Two rubber hoses, 1.8 mm thick, run side by side along the back of a toy excavator's boom. Near its tip they need a clip that keeps them 3.6 mm apart, axes 2 mm above the surface. They carry no pressure, but they slide a little lengthwise when the arm folds, and they must snap in from above by hand after the arm is closed.

The boom is made of two shells. Where they meet, its back has a 3.2 mm square opening through a wall 1.8 mm thick, centred under the hoses. The clip can be laid in before the shells close. There is free space inside. A child will pull at the hoses, and the clip must neither come out nor turn. One per toy, 50,000 a year.

Snapping in asks for jaws that open and return, which polypropylene does without cracking. The clip is one small moulding, 3 mm wide along the hoses.

Each hose lies in a 1.9 mm bore, so it can slide. The slit above is 1.3 mm wide; the soft 1.8 mm hose squeezes through and does not fall out. The slit flares to 1.9 mm at the top to guide it in. The rings are 4.4 mm across, which leaves 1.25 mm of wall, and at 3.6 mm spacing they merge into one another. A foot 9.6 mm long and 1.4 mm thick rests on the boom.

Since the shells close around it, the clip needs no barb: a 3 mm square neck passes through the wall, and a head 5.6 mm long is trapped behind it. The square neck keeps the clip from turning.

CAD program (OpenSCAD, mm):

```openscad
// Narrow clip. Y points up from the boom's surface, which lies at Y = 0; the hoses run along Z.

$fn = 96;

WALL = 2;  // nominal; the boom's back is 1.8 thick at the opening
HOSE = 1.8;

hoses = [-1.8, 1.8];
length = 3;

module rect(x0, x1, y0, y1) {
    translate([x0, y0]) square([x1 - x0, y1 - y0]);
}

module body() {
    rect(min(hoses) - 3, max(hoses) + 3, 0, 1.4);
    intersection() {
        for (x = hoses) translate([x, 2]) circle(d = 4.4);
        rect(-20, 20, 0, 5);
    }
    // neck through the boom's wall, and the foot behind it
    rect(-1.5, 1.5, -WALL - 1.5, 0.5);
    rect(-2.8, 2.8, -WALL - 1.5, -WALL - 0.3);
}

// bore for a hose, with the flared mouth it is pressed in through
module seat() {
    circle(d = HOSE + 0.1);
    polygon([[0.65, 0], [0.65, 1.3], [1.1, 2.3], [-1.1, 2.3], [-0.65, 1.3], [-0.65, 0]]);
}

linear_extrude(length, center = true)
    difference() {
        body();
        for (x = hoses) translate([x, 2]) seat();
    }
```
